- Core of a travel wheel on an outdoor robot; a rubber tyre is cured onto it.
- Datum: the rim's edge on the gearbox side; z runs outward along the axle, mm.
- Tyre: inside diameter 84, on a rim 58 wide.
- Bearing housing, 44 across and fixed, enters the wheel as far as z=35.
- Shaft: 17 diameter, ending at z=55.5, with a 5 mm key, 16 long with round ends, standing 2 out of it. A sleeve on the shaft ends at z=36, and the hub rests on it.
- End screw M6 with a washer 22 across, seated at z=56.
- Loads: 200 N radial; 32 N m if the wheel locks.
- It must come off with hand tools after years in sand and rain.
- 1,200 a year.

The housing has to sit inside the wheel, so the hub is a cup: a 3 mm rim with a 78 mm bore, and a web from z=36 to 58 that carries the shaft seat. Everything is round, which makes it a turned part. 6061-T6 keeps it light.

The key sets the web's strength. A torque of 32 N m at 8.5 mm radius is 3.8 kN, on 2 x 11 mm of key flank: 171 MPa, below the alloy's yield of about 275. The keyway is broached.

Six pockets, 22 mm across and 14 mm deep, are drilled into the web from the cup side. They save about 86 g and leave ribs of 5 mm and a closed outer face 8 mm thick.

A 2 mm recess sinks the washer. Two M5 threads, 33 mm from the axis and between pockets, take a puller when the seat has stuck.

The part in build123d (millimetres):

```python
"""Wheel hub. Z runs outward along the axle; the rim's edge on the gearbox side, the brief's z=0, lies at z = 51 here."""

from math import cos, radians, sin
from build123d import *

WHEEL_W = 58
HUB_D = 84
HUB_BORE, HUB_WEB, HUB_RECESS, PULLER_R = 78, 22, 2, 33
HUB_POCKET_D, HUB_POCKET_DEPTH, HUB_POCKETS = 22, 14, [(27 * cos(a), 27 * sin(a)) for a in map(radians, range(0, 360, 60))]  # they leave six ribs
WHEEL_FROM = 51
SEAT_FROM = WHEEL_FROM + WHEEL_W - HUB_WEB
JOURNAL_D = 17
KEY = 4
KEY_TOP = 7.8
BIG_KEY = 5
BIG_KEY_UP = 2.3


def half_section(rows):
    """Corners (radius, z) of a turned piece from rows (diameter, z) or (diameter, z, chamfer)."""
    points = []
    for k, (d, z, *chamfer) in enumerate(rows):
        here = Vector(d / 2, z)
        if chamfer:
            for other in (rows[k - 1], rows[(k + 1) % len(rows)]):
                p = here + (Vector(other[0] / 2, other[1]) - here).normalized() * chamfer[0]
                points.append((p.X, p.Y))
        else:
            points.append((here.X, here.Y))
    return points


def turned(rows):
    with BuildSketch(Plane.XZ) as section:
        Polygon(*half_section(rows), align=None)
    return section.sketch


def aim(at, toward):
    return Location(Plane(at, z_dir=toward))


def on(points, z, toward=(0, 0, 1)):
    return [aim((x, y, z), toward) for x, y in points]


def drilled(places, d, depth=None):
    with Locations(*places):
        Hole(d / 2, depth)


def keyway(top=KEY_TOP, width=KEY):
    with Locations((top / 2, 0)):
        Box(top, width, 300, mode=Mode.SUBTRACT)


WHEEL_TO, HUB_KEY_TOP = WHEEL_FROM + WHEEL_W, JOURNAL_D / 2 + BIG_KEY_UP
HUB = [(HUB_BORE, WHEEL_FROM, 0.5), (HUB_D, WHEEL_FROM, 0.3), (HUB_D, WHEEL_TO, 0.3), (23, WHEEL_TO), (23, WHEEL_TO - HUB_RECESS),
       (JOURNAL_D, WHEEL_TO - HUB_RECESS), (JOURNAL_D, SEAT_FROM, 0.3), (HUB_BORE, SEAT_FROM)]
PULLER_HOLES = [(0, -PULLER_R), (0, PULLER_R)]

with BuildPart() as hub:
    revolve(turned(HUB), Axis.Z)
    keyway(HUB_KEY_TOP, BIG_KEY)
    drilled(on(PULLER_HOLES, 0), 5)
    drilled(on(HUB_POCKETS, SEAT_FROM, (0, 0, -1)), HUB_POCKET_D, HUB_POCKET_DEPTH)

result = hub.part
```
